Rear half (y > 0) of a drone's tilting camera ball, which is also its foot. Origin: middle of the tilt axis, X along it, lens toward −Z. 200 a year.

- Surroundings: cheeks 46.6 mm apart, cavity radius 32. The ground is at z −22, and a landing brings 224 N, half to each pivot.
- Front half: meets at y 0, with 1.7 mm tapping screws at (x, z) = (±19.3, −18.7) and (0, 27.5). The one at x +19.3 enters from the rear.
- Pivot stubs: flanges 16.4 × 1 mm, flush with both sides; one screw each in this half, at y 6.2.
- Camera: 19 mm square, M2 side holes at y 0, z −6.5; lens 14 mm across, 165° view, front at z −20.5.
- Servo: 7.6 mm wide, output on the axis toward +X; ear on x 17.4, screw at z 16.8.
- Stop pin: 2 × 8 mm, x 18.3 to 26.3, z −10.8.

The outside follows the room: a 31 mm radius leaves 1 mm in the cavity, and a 45.2 mm width leaves 0.7 mm at each cheek. The bottom is cut flat at z −22 and dished 2.1 mm deep. The aircraft stands on the rim, the lens stays 1.5 mm off the ground, and the wide view is clear.

I powder-print it in PA12, dome down, with a 0.9 mm skin. Such a skin should not carry 112 N to each pivot alone, so 1 mm ribs, 4.4 mm high with the skin, run from the foot to the stubs' seats.

This half carries everything inside, so once the brackets, the ball's three screws and the stubs' front screws are removed, the front comes off without disturbing it. Two 1.2 mm lugs hold the camera by its side holes, and a block takes the servo's ear. The stop pin is pressed into a reamed boss.

At the two screws that enter from the front, spigots of 3.4 mm diameter locate the other half. At the third this half has the socket.

The part in CadQuery (millimetres):

```python
"""Ball rear. It carries the camera, the servo and the stop pin."""

import cadquery as cq

R = 39.5  # radius of the aircraft's body; here it only sizes the block that cuts away the other half
WALL = 1.0
SKIN = 0.9
FIT, PLAY = 0.2, 0.25  # a side: push fit of thin shells, free fit
M2_CLEAR = 2.3
TAPPER_CLEAR = 1.9
TAPPER_PILOT = 1.35
M16_BORE = 3.6
PIN_D = 2
TILT_Z = 22
BALL_R, BALL_W = 31, 45.2
BALL_SCREWS = ((-19.3, -18.7, -1), (0, 27.5, -1), (19.3, -18.7, 1))  # x, z from the tilt axis, side of the head
BALL_SEAT, BALL_SPIGOT = 2.5, (3.4, 1)
STOP_R = 10.8
STOP_PIN_L = 8
STOP_FROM = 18.3
STUB_FLANGE_D = 16.4
STUB_FLANGE_T = 1
STUB_SCREW_Y = 6.2
RIB_H = 4.4
CAMERA_W, CAMERA_H, LENS_D, LENS_L, LENS_Z = 19, 12, 14, 8, 1.5  # 19 mm camera with an M12 lens and two M2 side holes
CAMERA_SCREW_Z, CAMERA_LUG_T = LENS_Z + LENS_L + CAMERA_H / 2 - TILT_Z, 1.2
DISH_R, DISH_DEPTH, DRIVER_WAY = 19.5, 2.1, 4.2
SERVO_L = 18.6
SERVO_W = 7.6
SERVO_X = 9.9
SERVO_EAR = 4
SERVO_EAR_AT = 7.5
SERVO_SCREW_Z = SERVO_L - SERVO_W / 2 + SERVO_EAR / 2


def facing(at, way):
    """A workplane whose z points that way."""
    return cq.Workplane(cq.Plane(origin=at, normal=way))


def block(x, y, z):
    """A box between two values of each coordinate."""
    middle = (sum(x) / 2, sum(y) / 2, sum(z) / 2)
    return cq.Workplane(origin=middle).box(abs(x[1] - x[0]), abs(y[1] - y[0]), abs(z[1] - z[0]))


def both(half):
    return (-half, half)


def ball_form(inset):
    """A sphere about the tilt axis, flat at the cheeks and dished at the lens. The rim of that dish is the only foot: the aircraft tips at 9 degrees."""
    # the dish keeps the glass off the ground and clears a 165 degree view
    dish = cq.Solid.makeCone(DISH_R, LENS_D / 2, DISH_DEPTH, cq.Vector(0, 0, inset - TILT_Z))
    return (
        cq.Workplane()
        .sphere(BALL_R - inset)
        .rotate((0, 0, 0), (0, 1, 0), 90)
        .intersect(block(both(BALL_W / 2 - inset), both(BALL_R + 1), (inset - TILT_Z, BALL_R + 1)))
        .cut(dish)
    )


def ball_shell():
    """Both halves in one. Ribs lead a landing from the foot to the seats of the two stubs."""
    side = BALL_W / 2
    foot = cq.Workplane(origin=(0, 0, -TILT_Z))

    room = ball_form(SKIN).cut(foot.circle(LENS_D / 2 + PLAY + WALL).extrude(DISH_DEPTH + 2.5))
    for sx in (-1, 1):
        cheek = facing((sx * side, 0, 0), (sx, 0, 0))
        room = room.cut(cheek.circle(STUB_FLANGE_D / 2 + 1.2).extrude(-(STUB_FLANGE_T + WALL)))
        for y in both(STUB_SCREW_Y):
            room = room.cut(block((sx * (side - RIB_H), sx * side), (y - WALL / 2, y + WALL / 2), both(BALL_R)))
            room = room.cut(facing((sx * side, y, 0), (sx, 0, 0)).circle(2.1).extrude(-(RIB_H + 0.6)))
    for x, z, sy in BALL_SCREWS:
        room = room.cut(facing((x, -6 * sy, z), (0, sy, 0)).circle(M16_BORE / 2 + WALL).extrude(BALL_R + 6))

    ball = ball_form(0).cut(room).cut(foot.circle(LENS_D / 2 + PLAY).extrude(LENS_Z + LENS_L))
    for sx in (-1, 1):
        cheek = facing((sx * side, 0, 0), (sx, 0, 0))
        ball = ball.cut(cheek.circle(STUB_FLANGE_D / 2 + 0.1).extrude(-STUB_FLANGE_T))
    for z, d in ((0, SERVO_W + 2 * FIT), (CAMERA_SCREW_Z, DRIVER_WAY)):
        ball = ball.cut(facing((0, 0, z), (1, 0, 0)).circle(d / 2).extrude(BALL_W / 2, both=True))
    ball = ball.cut(block((SERVO_X, side - SKIN), both(SERVO_W / 2 + FIT), (CAMERA_SCREW_Z, SERVO_L)))
    ball = ball.cut(facing((side, 0, SERVO_SCREW_Z), (1, 0, 0)).circle(DRIVER_WAY / 2).extrude(-SKIN))
    for sx in (-1, 1):
        for y in both(STUB_SCREW_Y):
            ball = ball.cut(facing((sx * side, y, 0), (sx, 0, 0)).circle(TAPPER_PILOT / 2).extrude(-(RIB_H + 1)))
    return ball


def ball_half(side):
    """The half on that side of y = 0. At each screw the tapped half has a spigot, which locates the other"""
    d, high = BALL_SPIGOT
    half = ball_shell().cut(block(both(R), (0, -side * R), both(R)))
    for x, z, sy in BALL_SCREWS:
        joint = facing((x, 0, z), (0, sy, 0))
        if sy == side:
            seat = facing((x, sy * BALL_SEAT, z), (0, sy, 0))
            half = (
                half.cut(joint.circle(d / 2 + 0.1).extrude(high + 0.1))
                .cut(seat.circle(M16_BORE / 2).extrude(BALL_R))
                .cut(seat.circle(TAPPER_CLEAR / 2).extrude(-BALL_SEAT))
            )
        else:
            spigot = cq.Solid.makeCone(d / 2, d / 2 - 0.1, high, cq.Vector(x, 0, z), cq.Vector(0, sy, 0))
            half = half.union(spigot).cut(joint.circle(TAPPER_PILOT / 2).extrude(5, both=True))
    return half


ear, lug, floor = SERVO_X + SERVO_EAR_AT, CAMERA_W / 2 + 0.05, 0.5 - TILT_Z
lugs = (
    cq.Workplane("YZ", origin=(lug, 0, 0))
    .polyline([(0, floor), (11, floor), (2.3, CAMERA_SCREW_Z + 0.6), (0, CAMERA_SCREW_Z)])
    .close()
    .extrude(CAMERA_LUG_T)
    .moveTo(0, CAMERA_SCREW_Z)
    .circle(2.4)
    .extrude(CAMERA_LUG_T)
    .moveTo(0, CAMERA_SCREW_Z)
    .circle(M2_CLEAR / 2)
    .cutBlind(CAMERA_LUG_T)
    .mirror("YZ", union=True)
    .intersect(ball_form(SKIN / 2))
)
stop_boss = facing((BALL_W / 2, 0, -STOP_R), (1, 0, 0)).circle(2.1).extrude(-(BALL_W / 2 - STOP_FROM + 1.4))

ear_z = (SERVO_SCREW_Z - 1.8, SERVO_SCREW_Z + 2)
half = (
    ball_half(1)
    .union(lugs)
    .union(stop_boss)
    .union(block((ear - 4.4, ear), (-2, STUB_SCREW_Y), ear_z))
    .union(block((ear - 4.4, BALL_W / 2 - SKIN / 2), (SERVO_W / 2 + FIT, STUB_SCREW_Y), ear_z))
    .cut(facing((ear, 0, SERVO_SCREW_Z), (1, 0, 0)).circle(TAPPER_PILOT / 2).extrude(-4.4))
    .cut(facing((STOP_FROM, 0, -STOP_R), (1, 0, 0)).circle(PIN_D / 2).extrude(STOP_PIN_L))
)

result = half
```
